In an underwater lifting linkage, two equal levers pass torque from a drive to a parallel shaft; four are needed a year. Each is joined to a stainless hub with a spigot 38 mm in diameter and 11 mm long, ending at a 44 mm shoulder. It carries a pin 100 mm from the hub's axis, with a 12 mm shank 7.5 mm long and an M10 nut behind. With the drive's overload device at its limit, a lever sees up to 160 N m. At the end of travel the lever's flank must meet a 20 mm rubber buffer, centred 36 mm along the lever and 35 mm to one side of its middle line.

At 160 N m the pin pushes with 1.6 kN square to the lever. An 8 mm plate of 316 takes it, cut by laser and welded to the hub, so that hub and lever are one corrosion-resistant metal.

The outline is two rounds joined by their tangents: 30 mm radius at the hub and 15 mm at the pin. That follows the bending moment. Just outside the hub the plate is about 55 mm deep and sees 128 N m / 3,975 mm³ = 32 MPa. The straight flank also passes exactly 10 mm from the buffer's centre, so it lands flat on the rubber.

A 38.6 mm hole slips over the spigot with room for weld shrinkage. The pin's hole is reamed to 12 mm only after welding, in a jig located on the hub, which keeps both levers the same length. The plate is 0.5 mm thicker than the shank is long, so the nut clamps the plate.

CAD program (build123d, mm):

```python
"""Lever."""

import math
from collections import namedtuple
from build123d import *

HUB_STEP = (38, 11)
LINKAGE_T = 8
ARM_ROOT_R = 30
ARM_TIP_R = 15
CRANK_L = 100
PIN_SHANK = (12, 7.5)
DOWN = (0, 0, -1)
UP = (0, 0, 1)


def sin(angle):
    return math.sin(math.radians(angle))


def cos(angle):
    return math.cos(math.radians(angle))


def polar(radius, angle):
    return radius * cos(angle), radius * sin(angle)


def turned(*corners):
    """Half the section of a round piece, through (diameter, z) or (diameter, z, chamfer)."""
    with BuildSketch(Plane.XZ) as sketch:
        Polygon(*[(c[0] / 2, c[1]) for c in corners], align=None)
        for d, z, size in (c for c in corners if len(c) > 2):
            chamfer(sketch.vertices().sort_by_distance((d / 2, z, 0))[0], size)
    return sketch.sketch


def taper(length, root, tip):
    """A lever's outline: two rounds and their tangents."""
    lean = math.degrees(math.acos((root - tip) / length))
    (x0, y0), (x1, y1) = polar(root, lean), polar(tip, lean)
    with BuildSketch() as sketch:
        with BuildLine():
            ThreePointArc((x0, y0), (-root, 0), (x0, -y0))
            Line((x0, -y0), (length + x1, -y1))
            ThreePointArc((length + x1, -y1), (length + tip, 0), (length + x1, y1))
            Line((length + x1, y1), (x0, y0))
        make_face()
    return sketch.sketch


Drilling = namedtuple("Drilling", "at along d depth tap tap_depth sink ream", defaults=(None, None, None, None))


def drill(holes):
    """Cuts these holes in the part that is being built."""
    for hole in holes:
        wide = hole.tap or hole.ream or hole.d
        mouth = hole.sink or wide
        steps = [(mouth, -0.5), (mouth, 0), (wide, (mouth - wide) / 2)] if hole.sink else [(wide, -0.5)]
        steps += [(wide, hole.tap_depth), (hole.d, hole.tap_depth), (hole.d, hole.depth)] if hole.tap else [(wide, hole.depth)]
        seat = Plane(hole.at, z_dir=hole.along)
        revolve(seat * turned((0, -0.5), *steps, (0, hole.depth + 0.3 * hole.d)), Axis(hole.at, hole.along), mode=Mode.SUBTRACT)


def reamed(at, along, d, depth):
    return Drilling(at, along, d - 0.2, depth, ream=d)


def pin_hole(x, y, thickness, d=PIN_SHANK[0]):
    return reamed((x, y, thickness), DOWN, d, thickness + 5)


length = CRANK_L
thickness = LINKAGE_T

with BuildPart() as plate:
    extrude(taper(length, ARM_ROOT_R, ARM_TIP_R), thickness, UP)
    Hole(HUB_STEP[0] / 2 + 0.3)
    drill([pin_hole(length, 0, thickness)])

result = plate.part
```
